Six small clamps hold a glass scale on its steel carrier, three along each long edge. That makes 1,200 a year.

Datum: the carrier's face, at the edge of the glass. The glass stands 2 mm proud of the face and is 15 mm wide. Two M2.5 threads, 5 mm deep, lie 4.5 mm away from the edge and 9 mm apart. The read head travels past 5.5 mm above the carrier, and its window dips to 2.8 mm over the middle 9 mm of the glass. Nothing may touch either, screw heads included; these are 4.7 mm wide and 1.4 mm high.

Each clamp must press the glass down without chipping it, yet let it slide lengthwise by a few micrometres as it warms. The air is clean and near 20 °C.

Glass wants a soft, slippery clamp, so I choose acetal. At 1,200 a year I mill it from stock and save the mould.

The clamp is 31 mm long and 4.5 mm thick, which leaves 1 mm under the read head. A lip reaches 1 mm over the glass, well short of the window's path, which starts 3 mm in.

The underside is relieved by 0.3 mm except for a heel 1.5 mm wide at the back. The clamp therefore stands on heel and lip, and the screws between them press the glass. With a flat underside the carrier could take the force and leave the glass loose.

The screw heads sit in a pocket of 16 x 6 mm, on a floor 2.5 mm above the carrier. They end at 3.9 mm, below the clamp's top. The screws are not pulled fully tight, because plastic creeps; thread locker keeps them in place.

The part in CadQuery (millimetres):

```python
"""Scale clamp."""

import cadquery as cq

CLEAR = {2: 2.2, 2.5: 2.9, 3: 3.4, 4: 4.5, 5: 5.5, 6: 6.6, 8: 9}
SCALE_T = 3
SCALE_SINK = 1
SCALE_PROUD = SCALE_T - SCALE_SINK
CLAMP_L = 31
CLAMP_H = 9
CLAMP_T = 4.5
CLAMP_LIP = 1
CLAMP_SEAM = 1
CLAMP_POCKET = (16, 6)
CLAMP_POCKET_R = 1.6
CLAMP_WEB = 2.5
CLAMP_PITCH = 9
CLAMP_HEEL, CLAMP_RELIEF = 1.5, 0.3  # it stands on heel and lip, so that its screws press the glass

CLAMP_SPOTS = [(side * CLAMP_PITCH / 2, CLAMP_H / 2) for side in (-1, 1)]
CLAMP_SEAMS = [(side * CLAMP_POCKET[0] / 2, CLAMP_H) for side in (-1, 1)]

pocket = (
    cq.Workplane("XY", origin=(0, CLAMP_H / 2, CLAMP_WEB))
    .rect(*CLAMP_POCKET)
    .extrude(CLAMP_T)
    .edges("|Z")
    .fillet(CLAMP_POCKET_R)
)
holes = cq.Workplane("XY").pushPoints(CLAMP_SPOTS).circle(CLEAR[2.5] / 2).extrude(CLAMP_WEB)
seams = cq.Workplane("XY").pushPoints(CLAMP_SEAMS).circle(CLAMP_SEAM / 2).extrude(CLAMP_T)

clamp = (
    cq.Workplane("YZ")
    .polyline([
        (0, CLAMP_RELIEF), (CLAMP_H - CLAMP_HEEL, CLAMP_RELIEF), (CLAMP_H - CLAMP_HEEL, 0), (CLAMP_H, 0), (CLAMP_H, CLAMP_T),
        (-CLAMP_LIP, CLAMP_T), (-CLAMP_LIP, SCALE_PROUD), (0, SCALE_PROUD),
    ])
    .close()
    .extrude(CLAMP_L / 2, both=True)
    .cut(pocket)
    .cut(holes)
    .cut(seams)
)

result = clamp
```
